This part joins a warehouse robot's lift to its turntable; 1,000 a year. Datum is the turntable's axis, x backward. On top sits a slewing ring, 212 mm bore and 274 mm outside, with eight M8 screws and two 6 mm dowels on a 240 mm circle. It needs a flat seat. Underneath, lifting lugs act at x ±150, y ±86, each with two M6 threads 42 mm apart along x. Guide rods stand at (−145, ±205) and (145, 0), each held through a rubber-metal bush 25 mm across and 12 mm long. A gearmotor hangs at (−210, 0), with a 50 mm pilot and M6 on 66 mm, its shaft pointing up. A camera well 160 mm across dips 6 mm into the middle. Three small brackets screw on: a pinion guard on the front edge, with two M5 at y ±14; a sensor plate on top, with M5 at (−168, −140) and (−168, −164); and a sensor vane underneath, with M4 at (12, −112) and (12, −134). The load is 1,000 kg, up to 70 mm off centre, which puts 5 kN on one lug.

Everything that carries load meets this part on two parallel faces, so it can be a flat plate. I laser-cut it from 19.05 mm 6061-T6 and machine the seats on a router.

The outline, 451 by 456 mm, reaches out only to lugs, guides and gearmotor. A 200 mm hole clears the camera well. From the ring's screw circle to a lug is 53 mm. With 5 kN on a strip 100 mm wide, the plate sees about 46 MPa.

The ring's seat is milled 0.5 mm deep and 280 mm across, because rolled plate is not flat enough for its raceway. One dowel gets a reamed hole and the other a radial slot, as their distance varies more than two tight holes allow.

Lug and gearmotor screws sink into counterbores. Each rubber bush presses into a 25 mm seat from below, behind a 34 mm recess, and its screw comes down through a 20 mm hole. Threads in the front edge and the faces take small brackets.

The part in CadQuery (millimetres):

```python
"""Lift frame."""

from math import atan2, cos, degrees, radians, sin
import cadquery as cq

SIDES = (-1, 1)  # left and right in y; nose and tail in x


def polar(r, angle, about=(0, 0)):
    return about[0] + r * cos(radians(angle)), about[1] + r * sin(radians(angle))


def bolt_circle(d, count, start=0):
    return [polar(d / 2, start + 360 * k / count) for k in range(count)]


def corners(a, b, about=(0, 0)):
    return [(about[0] + i * a, about[1] + j * b) for i in SIDES for j in SIDES]


def top(z):
    return cq.Workplane("XY", origin=(0, 0, z))


def under(z, at):
    """A face that looks down, and the plan points in it."""
    return cq.Workplane(cq.Plane((0, 0, z), (1, 0, 0), (0, 0, -1))), [(x, -y) for x, y in at]


THICK_T = 19.05
PITCH = {3: 0.5, 4: 0.7, 5: 0.8, 6: 1, 8: 1.25, 10: 1.5}
CLEAR = {3: 3.4, 4: 4.5, 5: 5.5, 6: 6.6, 8: 9, 10: 11}
LEAD = 0.5  # lead-in chamfers
SLIP_D, DOWEL_SLOT_L = 6.02, 9  # the holes and slots that slip over the slewing ring's dowels
DOWEL_DEPTH = 9
ROD_D = 30
GUIDE_MOUNT, GUIDE_SLEEVE, GUIDE_RECESS = (25, 12), (16, 14), (ROD_D + 4, 3)  # diameter and length of each
TURN_PILOT, TURN_PCD = 50, 66
LUG_X = 150
ARM_Y = 86
LUG_BOLT = 21
LUG_COUNTER = (11, 9)
GUIDE_X, GUIDE_Y = 145, 205
GUIDES = [(-GUIDE_X, -GUIDE_Y), (-GUIDE_X, GUIDE_Y), (GUIDE_X, 0)]
MODULE = 3
RING_TEETH = 120
PINION_TEETH = 20
RING_PCD = 240
RING_LAND = 0.5
FRAME_LAND_D = 280
FRAME_BORE = 200
FRAME_HALF = [(195, 106), (60, 150), (-92, 150), (-120, 228), (-170, 228), (-197, 106), (-256, 42)]
PINION_X = -MODULE * (RING_TEETH + PINION_TEETH) / 2
PINION_GUARD_BOLT = 14
ZERO_BOLTS = [(-168, -140), (-168, -164)]
VANE_X = 12
VANE_BOLTS = [(VANE_X, y) for y in (-112, -134)]
M6_COUNTER = (11, 7)
RING_BOLTS, RING_DOWELS = bolt_circle(RING_PCD, 8, 22.5), bolt_circle(RING_PCD, 2, 45)
TURN_BOLTS = [polar(TURN_PCD / 2, a, (PINION_X, 0)) for a in range(45, 360, 90)]
LUG_BOLTS = [(x + s * LUG_BOLT, y) for x, y in corners(LUG_X, ARM_Y) for s in SIDES]
NOSE_FACE = cq.Workplane(cq.Plane((FRAME_HALF[-1][0], 0, THICK_T / 2), (0, 1, 0), (-1, 0, 0)))
NOSE_BOLTS = [(s * PINION_GUARD_BOLT, 0) for s in SIDES]


def blind_tap(body, face, at, d, depth):
    """Blind tapped holes, each with the deeper drill that goes before the tap."""
    pilot_d = round(d - PITCH[d] + 0.01, 1)
    pilot_depth = depth + 2.5 * PITCH[d]
    return (
        body.copyWorkplane(face)
        .pushPoints(at).hole(pilot_d, pilot_depth)
        .pushPoints(at).hole(d, depth)
    )


# plate
part = (
    cq.Workplane("XY")
    .polyline(FRAME_HALF + [(x, -y) for x, y in reversed(FRAME_HALF)])
    .close()
    .extrude(THICK_T)
    .edges("|Z")
    .fillet(15)
)

# bore, gearbox seat and holes from the top
part = (
    part.copyWorkplane(top(THICK_T))
    .pushPoints([(0, 0)]).hole(FRAME_BORE)
    .pushPoints([(0, 0)]).circle(FRAME_LAND_D / 2).cutBlind(-RING_LAND)
    .pushPoints([(PINION_X, 0)]).cskHole(TURN_PILOT, TURN_PILOT + 2 * LEAD, 90)
    .pushPoints(LUG_BOLTS).cboreHole(CLEAR[6], *LUG_COUNTER)
    .pushPoints(TURN_BOLTS).cboreHole(CLEAR[6], *M6_COUNTER)
    .pushPoints(GUIDES).hole(GUIDE_SLEEVE[0] + 4)
    .pushPoints(ZERO_BOLTS).hole(5)
)

# slewing ring's bolts and locating dowel
part = (
    part.copyWorkplane(top(THICK_T - RING_LAND))
    .pushPoints(RING_BOLTS).hole(8)
    .pushPoints(RING_DOWELS[:1]).cskHole(SLIP_D, SLIP_D + 2 * LEAD, 90, DOWEL_DEPTH)
)

part = blind_tap(part, *under(0, VANE_BOLTS), 4, 10)
part = blind_tap(part, NOSE_FACE, NOSE_BOLTS, 5, 11.5)

# guide seats from below
face, at = under(0, GUIDES)
part = part.copyWorkplane(face).pushPoints(at).hole(*GUIDE_RECESS)
face, at = under(GUIDE_RECESS[1], GUIDES)
part = (
    part.copyWorkplane(face)
    .pushPoints(at)
    .cskHole(GUIDE_MOUNT[0], GUIDE_MOUNT[0] + 2 * LEAD, 90, GUIDE_MOUNT[1])
)

# A dowel's slot in its face; it points at the piece's axis, and so at the other dowel.
slot_x, slot_y = RING_DOWELS[1]
slot_z = THICK_T - RING_LAND
slot_mouth = cq.selectors.BoxSelector(
    (slot_x - DOWEL_SLOT_L, slot_y - DOWEL_SLOT_L, slot_z - 0.1),
    (slot_x + DOWEL_SLOT_L, slot_y + DOWEL_SLOT_L, slot_z + 0.1),
)
part = (
    part.copyWorkplane(top(slot_z))
    .pushPoints([(slot_x, slot_y)])
    .slot2D(DOWEL_SLOT_L, SLIP_D, degrees(atan2(slot_y, slot_x)))
    .cutBlind(-DOWEL_DEPTH)
    .edges(slot_mouth)
    .chamfer(LEAD)
)

result = part
```
